The forearm of a small robot rolls about its own length, driven by a belt. Please design the driven pulley; it must also limit the travel to 152° either way. Datum: the flat front face of the elbow body, distances forward along the roll axis.

- Belt: GT2, 2 mm pitch, 6 mm wide, 136 mm long, its middle at 12 mm. The pinion has 16 teeth, on an axis 33.2 mm away, with flanges 13 mm across.
- A metal hub carries the pulley: its nose is 12.8 mm thick up to 19 mm, where a 28 mm shoulder begins. Two M3 screws come through that shoulder from the front, on a 20 mm circle.
- A 3 mm steel pin stands 3.5 mm out of the elbow body, 13.5 mm from the axis. At mid travel, seen from the front, one of the hub's two screws lies 45° clockwise from it.

Peak torque is 0.12 N m, also when it runs into the pin. Fifty a year; indoors.

A 136 mm belt on a 16-tooth pinion 33.2 mm away calls for 50 teeth, a ratio of 3.125. At 0.12 N m the belt pulls under 8 N, so printed PETG teeth will do. The pulley prints flange down, which stands the teeth upright.

The teeth run from 4 to 15.5 mm and the belt from 9 to 15 mm. A 42 mm flange, 3.5 mm thick, keeps the belt from walking forward and stays clear of the pinion's flange, which begins 26.7 mm from the axis.

The bore is reamed to 12.84 mm, so the hub's nose centres the pulley. Two heat-set inserts take the screws, with 0.12 / 0.02 = 6 N on each.

On the back a lug, 3 mm high and 43° wide, meets the pin after 152° each way. It ends 1 mm above the elbow body and overlaps the pin by 2.5 mm. The stop force is only 0.12 / 0.0135 = 9 N.

The model, in FreeCAD:

```python
"""Roll pulley. 50 teeth GT2, screwed to the roll hub. The lug on its back is the stop of J4, the roll axis.

x runs forward along the roll axis; the elbow body's front face, the brief's datum, lies at x = 8. At mid travel the pin stands on -y and the lug on +y.
"""

import math
import FreeCAD as App
import Part
from FreeCAD import Vector

TRAVEL = 152  # of the roll axis, either way
LEAD_IN = 0.5  # chamfer at the mouth of a seat
FIT = 0.02  # a reamed hole is so much over a pin that slides in it, and so much under one that is pressed in
DOWEL_D = 3
INSERT_D, INSERT_HOLE = 4, 5.5  # M3 heat-set insert, and the depth of its hole

# GT2
PITCH = 2
LAND = 0.254  # pulley's tips inside the pitch line
GROOVE_R = 0.7
GROOVE_DEEP = 0.78
TEETH = 50

ROLL_SPACER_D = 12.8
ROLL_PULLEY_X, ROLL_FLANGE_D, ROLL_FLANGE_X = 12, 42, 23.5
ROLL_STOP_R = 13.5
ROLL_LUG_R = (10, 14.7)
ROLL_LUG_H = 3
HUB_BOLT_R = 10
DRUM_X0 = 27
X = Vector(1, 0, 0)


def polar(r, degrees, x):
    """A point on the plane across the roll axis at x; degrees run from +y toward +z."""
    return Vector(x, r * math.cos(math.radians(degrees)), r * math.sin(math.radians(degrees)))


def stop_lug(radii, r, middle, travel, x):
    """A sector that a dowel on the radius r meets after so much travel either way."""
    half = 180 - travel - math.degrees(math.asin(DOWEL_D / 2 / r))
    inner, outer = ([polar(radius, middle + s * half, x) for s in (-1, 0, 1)] for radius in radii)
    return Part.Face(Part.Wire([
        Part.Arc(*outer).toShape(),
        Part.LineSegment(outer[2], inner[2]).toShape(),
        Part.Arc(*inner[::-1]).toShape(),
        Part.LineSegment(inner[0], outer[0]).toShape(),
    ]))


def toothed(teeth, x):
    """The outline of a pulley, with a groove on +y."""
    tips = teeth * PITCH / (2 * math.pi) - LAND
    centre = tips - GROOVE_DEEP + GROOVE_R
    half = math.degrees(math.acos((tips ** 2 + centre ** 2 - GROOVE_R ** 2) / (2 * tips * centre)))  # of a groove's mouth
    step = 360 / teeth
    edges = []
    for k in range(teeth):
        a = k * step
        start, end = polar(tips, a - half, x), polar(tips, a + half, x)
        edges.append(Part.Arc(start, polar(tips - GROOVE_DEEP, a, x), end).toShape())
        edges.append(Part.Arc(end, polar(tips, a + step / 2, x), polar(tips, a + step - half, x)).toShape())
    return Part.Face(Part.Wire(edges))


flange = Part.makeCylinder(ROLL_FLANGE_D / 2, DRUM_X0 - ROLL_FLANGE_X, Vector(ROLL_FLANGE_X, 0, 0), X)
wheel = toothed(TEETH, ROLL_PULLEY_X).extrude(X * (ROLL_FLANGE_X - ROLL_PULLEY_X))
lug = stop_lug(ROLL_LUG_R, ROLL_STOP_R, 0, TRAVEL, ROLL_PULLEY_X).extrude(X * -ROLL_LUG_H)
pulley = flange.multiFuse([wheel, lug]).removeSplitter()

bore_r = ROLL_SPACER_D / 2 + FIT
pulley = pulley.cut(Part.makeCylinder(bore_r, DRUM_X0 - ROLL_PULLEY_X, Vector(ROLL_PULLEY_X, 0, 0), X))
pulley = pulley.cut(Part.makeCone(bore_r, bore_r + LEAD_IN, LEAD_IN, Vector(DRUM_X0 - LEAD_IN, 0, 0), X))
for degrees in (135, 315):
    pulley = pulley.cut(Part.makeCylinder(INSERT_D / 2, INSERT_HOLE, polar(HUB_BOLT_R, degrees, DRUM_X0 - INSERT_HOLE), X))

result = pulley
Part.show(result)
```
